We need the lower half of the turning shoulder box on a toy robot's right side. Datum: the crossing of the upright swing axis and the level lift axis; mm.

The lift servo lies inside, output outward: 22.8 long, 12.2 high, from 12.9 inboard to 9.8 outboard, front end 6.1 ahead. Its ears, 2.5 thick, begin 3 outboard and reach 10.9 ahead and 21.5 behind. Its gear covers, 11.6 across on the lift axis and 5.6 across 6.6 behind it, reach 13.8 outboard. Its lead leaves the front end 8.9 inboard. The cover meets you at the lift axis; its ends, 10.5 ahead and 18.85 behind, have 0.55 barbs, 5.2 wide, 5.25 inboard, catching 4.5 up.

Below, a fixed ring 16 across has its top at -14.8. The swing servo's lever, 8 wide, reaches 16.5 inboard and 5.8 outboard between -12.8 and -11, with a lip up to -8.6 at its inboard end, on a shaft with an M2 thread. Outboard, the arm's end wall turns on you: bore 20.3, from 15 to 16.7 out.

The head's ear stands 23.9 from the swing axis, and 1.1 wires must pass between. Twist is 0.15 N m, tilt 0.063 N m. Yearly need: 60,000.

Everything that the arm does to the robot passes through this piece, so it gets bearings on two sides. It is moulded in ABS, with 1.9 mm walls.

Underneath, a frame of ribs runs on the fixed ring with about 0.1 mm of play. Tilt then presses on the ring's edge with 0.063/0.0077 = 8.2 N and pulls on the swing servo's shaft, but hardly bends it. Four drafted ribs wedge on the lever's sides and pass on the twist. A screw down the swing axis, with 1.6 mm of floor under its head, clamps tub and lever to the servo's shaft; it goes in before the servo covers it.

Outboard stands half of a neck, 20 mm across, with a 22.8 mm flange that keeps the arm's wall on.

The inner rear corner has a radius of 8 mm. Square, it would sweep 25.7 mm from the swing axis and hit the ear; rounded it sweeps 22.4 mm, and the wires pass. The pocket on the inboard end sweeps 23.0 mm and leaves only about 1 mm, too little for a wire: there the wires must run over the pocket, above the seam, and not between it and the ear. The wall thins to about 1.1 mm at the rounded corner. Loops on the end walls catch the cover's barbs.

The model, in CadQuery:

```python
"""Right lift tub. X runs back, Y outboard and Z up, from the point on the lift axis 3 mm outboard of the swing axis.
The functions draw it floor up; the last line mirrors it."""

import math
import cadquery as cq

WALL, HOLDER_WALL = 1.6, 1.9
PLAY = 0.15  # a side, where one moulding sits in another
CRUSH = 0.04  # a crush rib stands so far into the piece whose play it takes up
LIFT_Z = 243
HOLDER_X, HOLDER_Y, HOLDER_W = (-10.5, 18.85), (-20.5, 8.85), 8.15
LIFT_CORNER_R = 8  # the lift holder's corner swings past the ear with the servo's lead between them
LEAD_X = -7.4  # the lead's channel before the servo
SWING_EARS_Z, LIFT_EARS = 217, 3
CATCH_Y, CATCH_T, CATCH_REACH = (-13, -3.5), 1.2, 4.5
LEVER_FOOT, LEVER_H, LEVER_HUB = 11.3, 3.7, 8  # above the ears; height to the screw's seat; diameter
THRUST_R, THRUST_Y, COLLAR_R, JOURNAL_R, FLANGE_R = 8, 11.25, 13, 10, 11.4
DRUM_R, DRUM_IN, DRUM_CONE = 13.2, 14.5, 0.65
SERVO_L = 22.8
SERVO_W = 12.2
SERVO_EAR_T = 2.5
SERVO_UP = 6.8
SERVO_DOWN = 15.9
SERVO_AXIS = 6.1
SERVO_COLLAR = 11.6
SERVO_TOP = 10.8
SERVO_GEAR = (6.6, 5.6)
SIDES = (1, -1)

(front, rear), (foot, top) = HOLDER_X, HOLDER_Y


def prism(x0, x1, y0, y1, root, tip, draft=1.0):
    """The rectangle at height root, drawn to height tip and narrowing by the draft."""
    width, depth = abs(x1 - x0), abs(y1 - y0)
    less = 2 * abs(tip - root) * math.tan(math.radians(draft))
    return (
        cq.Workplane("XY", origin=((x0 + x1) / 2, (y0 + y1) / 2, root))
        .rect(width, depth)
        .workplane(offset=tip - root)
        .rect(width - less, depth - less)
        .loft(ruled=True)
    )


def post(at, d, root, tip, draft=0.7):
    """A round post or core pin, d across at its tip."""
    length = abs(tip - root)
    cone = cq.Solid.makeCone(
        d / 2 + length * math.tan(math.radians(draft)), d / 2, length,
        cq.Vector(at[0], at[1], root), cq.Vector(0, 0, math.copysign(1, tip - root)),
    )
    return cq.Workplane(obj=cone)


def rib(x0, x1, y0, y1, root, tip, draft=0.7):
    """A rib that has this outline at its tip."""
    return prism(x0, x1, y0, y1, tip, root, -draft)


def mound(x, y, levels, r, corner_r):
    """A rounded box that rises through its levels (height, inset); corner_r is for the rear corner at the foot."""
    sections = []
    for z, by in levels:
        section = (
            cq.Sketch()
            .rect(x[1] - x[0] - 2 * by, y[1] - y[0] - 2 * by)
            .vertices(">X and <Y")
            .fillet(max(corner_r - by, 0.3))
            .reset()
            .vertices("<X or >Y")
            .fillet(max(r - by, 0.3))
            .reset()
        )
        sections.append(section.moved(cq.Location(cq.Vector(sum(x) / 2, sum(y) / 2, z))))
    return cq.Workplane("XY").placeSketch(*sections).loft(ruled=True)


def lying(profile, x=0):
    """A profile (radius, y) revolved about Y: a round body that lies in the parting plane."""
    return (
        cq.Workplane("YZ", origin=(x, 0, 0))
        .polyline([(y, -r) for r, y in profile])
        .close()
        .revolve(360, (0, 0, 0), (1, 0, 0))
    )


def notch(x0, x1, y0, y1, top):
    """An opening in a shell's wall, from its rim up to top."""
    return prism(x0 - 0.03, x1 + 0.03, y0 - 0.03, y1 + 0.03, -2, top)


def holder_room(by, z):
    """The outline of the room inside the holder, by inside its walls."""
    # inside the lift holder's round corner, where the servo's edge lies
    bevel = [(14.6 - 0.3819 * by, foot + by), (rear - by, foot + 3.8 + 0.4473 * by)]
    start = (front + by, foot + by)
    points = [start, *bevel, (rear - by, top - by), (front + by, top - by), start]
    return cq.Sketch().polygon(points).vertices().fillet(0.3).reset().moved(cq.Location(cq.Vector(0, 0, z)))


def journal():
    """Where the lift holder's neck begins and ends: the end wall of the arm's drum runs between."""
    face = DRUM_IN - LIFT_EARS + DRUM_CONE * JOURNAL_R / (DRUM_R - 0.6)
    return face - PLAY, face + WALL + 0.05 + PLAY


def holder_collar():
    """Round the servo's output: the lift holder's collar, neck and flange."""
    near, far = journal()
    ring = [(COLLAR_R, top - 0.3), (COLLAR_R, near - 0.7), (COLLAR_R - 1, near - 0.05), (JOURNAL_R, near), (JOURNAL_R, far), (FLANGE_R, far + 0.07), (FLANGE_R, far + 1.4), (0, far + 1.75)]
    upper_half = cq.Workplane("XY").box(60, 60, 30, centered=(True, True, False))
    return lying([(0, top - 0.6), *ring]).intersect(upper_half)


def holder_windows():
    """Openings that the core forms: for the servo's ears, its gear covers and its lead."""
    end = SERVO_TOP + PLAY
    cuts = [notch(x - 2.6, x + 2.6, -PLAY - 0.1, SERVO_EAR_T + PLAY + 0.1, SERVO_W / 2 + PLAY) for x in HOLDER_X]
    cuts += [lying([(0, 6), (d / 2 + PLAY, 6), (d / 2 + PLAY, end), (0, end + 0.1)], x) for x, d in ((0, SERVO_COLLAR), SERVO_GEAR)]
    cuts.append(lying([(0, end - 0.5), (JOURNAL_R - 1.8, end - 0.2), (JOURNAL_R - 1.8, 17), (0, 17)]))
    cuts.append(notch(-FLANGE_R - 1, 0.7 - FLANGE_R, journal()[1] - 0.5, 17, 0.6))  # the mark for the lift lever's arrow
    cuts.append(notch(front - 1, LEAD_X + 1.2, foot - 1, foot + 3, 4.3))
    return cuts


def servo_ribs():
    """Crush ribs and pips that hold the servo on all six sides; the front ribs keep the lead's channel open"""
    floor = HOLDER_W - HOLDER_WALL
    ribs = [(front + 1, CRUSH - SERVO_AXIS, y - 0.6, y + 0.6) for y in (-7.4, 5)]
    ribs += [(SERVO_L - SERVO_AXIS - CRUSH, rear - 1, y - 0.6, y + 0.6) for y in (-13, 5)]
    ribs += [(11, 12.2, foot + 1, CRUSH - SERVO_DOWN), (11, 12.2, SERVO_UP - CRUSH, top - 1)]
    pips = [post((x, y), 1.2, floor + 0.3, SERVO_W / 2 - CRUSH, 20) for x in (-4.9, 14.5) for y in (-13.5, 3.2)]
    return [prism(*sides, floor + 0.1, 0.8, 0.5) for sides in ribs] + pips


def swing_frame():
    """Under the lift tub: it runs on the swing holder's collar, and four of its ribs wedge on the swing lever."""
    start, axis, half, key = front + 0.4, -LIFT_EARS, THRUST_R - 0.3, LEVER_HUB / 2
    walls = [(s * (half - 1.4), s * half, axis - 9, axis + half - 0.1) for s in SIDES] + [(start, 12, axis + half - 1.4, axis + half)]
    keys = [(x0, x1, axis - 9.1, axis - 7.7) for x0, x1 in ((start, -key), (key, 12))]
    keys += [(s * key, s * (half - 0.5), axis + 3, axis + 4.2) for s in SIDES]
    return [rib(*sides, HOLDER_W - 0.5, LIFT_Z - SWING_EARS_Z - THRUST_Y - 0.1) for sides in walls + keys]


def at_both_ends(shape):
    """A feature drawn outside X = 0, on each end wall of a holder."""
    return [shape.translate((rear, 0, 0)), shape.mirror("YZ").translate((front, 0, 0))]


# the holder's body, and the housing for the lead at its foot
lead_x, lead_y = (-1.2, 6), (foot - 5, foot + 5)
tub = mound(HOLDER_X, HOLDER_Y, [(0, 0), (HOLDER_W - 0.4, 0.124), (HOLDER_W, 0.53)], 1, LIFT_CORNER_R)
tub = tub.union(mound(lead_x, lead_y, [(0, 0), (5.9, 0.136), (6.5, 0.75)], 1.6, 1.6))
tub = tub.union(holder_collar())

# lugs and catches on the end walls
lug = prism(-1, 1.7, 4, 6, 0, 2.6).union(prism(-1, 0.9, 5, 8.3, 0, 2.2))
loop = (
    prism(-1, CATCH_T + 0.05, *CATCH_Y, 0, 4.5)
    .union(prism(0.05, CATCH_T + 0.05, *CATCH_Y, 0, -CATCH_REACH - 1.7, 0.7))
    .cut(prism(-0.02, 3, CATCH_Y[0] + 1.8, CATCH_Y[1] - 1.8, -CATCH_REACH, 6, -0.7))
)
for piece in at_both_ends(lug) + at_both_ends(loop) + swing_frame():
    tub = tub.union(piece)

# the post for the swing lever's screw
seat = LIFT_Z - SWING_EARS_Z - LEVER_FOOT - LEVER_H
tub = (
    tub.union(post((0, -LIFT_EARS), 7.2, HOLDER_W - 0.5, seat))
    .cut(post((0, -LIFT_EARS), 4.5, 4, seat - 1.6))
    .cut(cq.Workplane("XY", origin=(0, -LIFT_EARS, 4)).circle(2.3 / 2).extrude(11))
)

# the room inside
room = (
    cq.Workplane("XY")
    .placeSketch(holder_room(HOLDER_WALL, -1), holder_room(HOLDER_WALL + 0.1, HOLDER_W - HOLDER_WALL))
    .loft(ruled=True)
)
lead_wall = 0.75 * HOLDER_WALL
lead_room = mound(lead_x, lead_y, [(-1, lead_wall), (6.5 - lead_wall, lead_wall + 0.1175)], 1.6, 1.6)
tub = tub.cut(room.union(lead_room))
for window in holder_windows():
    tub = tub.cut(window)

for piece in servo_ribs():
    tub = tub.union(piece)

result = tub.mirror("XY")
```
